Please draw the pin that joins the two jaws of an induction clamp. Datum: the middle of the hinge, on its axis.

Two outer lugs of one jaw span 11.9 to 14.4 mm each side of the middle, and two lugs of the other jaw 8.6 to 11.6 mm. All are glass-filled plastic with 5 mm reamed holes. Between them sits a PTFE arbor with a 5.1 mm bore. The jaw swings 35° by hand, dry, many times a day. At its stop the pin can be loaded with 600 N across its axis, shared equally by both sides.

The pin goes in from one side at final assembly and is secured on the other with a DIN 6799 clip, size 3.2. A stray field of about 37 kHz surrounds it and would heat magnetic steel. Quantity: 2,000 a year, one per clamp.

A headed pin with a clip groove is a plain turning job from bar. Grade 303 stainless cuts freely and is austenitic, so the stray field heats it far less than carbon steel.

The diameter is 4.92 mm, a slip fit of 0.08 mm in the reamed holes. At the stop each side carries 300 N between lug centres 3.05 mm apart. That bends the pin with 915 N·mm, or about 80 MPa on this section, well below yield.

From head to groove it measures 29.3 mm, against 28.8 mm over the outer lugs. The 0.5 mm of end play keeps the plastic from being pinched. The head is 7.5 mm across and 1 mm thick, wide enough to bear on the lug round its 5 mm hole. The groove is 3.2 mm in diameter and 0.7 mm wide for a 0.6 mm clip, with 1 mm of pin beyond it. A 0.3 mm chamfer leads the pin through four lugs and the arbor.

The part in OpenSCAD (millimetres):

```openscad
// Hinge pin. A slip fit in all four lugs, between its head and a clip.
// The origin is on the axis at the underside of the head; the middle of the hinge is at z = PIN_GRIP / 2 = 14.65.

$fn = 96;

FIXED_LUGS = [11.9, 14.4];
PIN_D = 4.92;
PIN_CHAMFER = 0.3;
PIN_HEAD = [7.5, 1];
PIN_PLAY = 0.25;
CLIP_GROOVE = 3.2;
GROOVE_W = 0.7;
PIN_GRIP = 2 * (FIXED_LUGS[1] + PIN_PLAY);
PIN_L = PIN_GRIP + GROOVE_W + 1;

// A round piece from its [radius, z] corners.
module turned(profile) {
    rotate_extrude()
        polygon(profile);
}

r = PIN_D / 2;
head = PIN_HEAD[0] / 2;
groove = CLIP_GROOVE / 2;

turned([
    [0, -PIN_HEAD[1]],
    [head, -PIN_HEAD[1]],
    [head, 0],
    [r, 0],
    [r, PIN_GRIP],
    [groove, PIN_GRIP],
    [groove, PIN_GRIP + GROOVE_W],
    [r, PIN_GRIP + GROOVE_W],
    [r, PIN_L - PIN_CHAMFER],
    [r - PIN_CHAMFER, PIN_L],
    [0, PIN_L]
]);
```
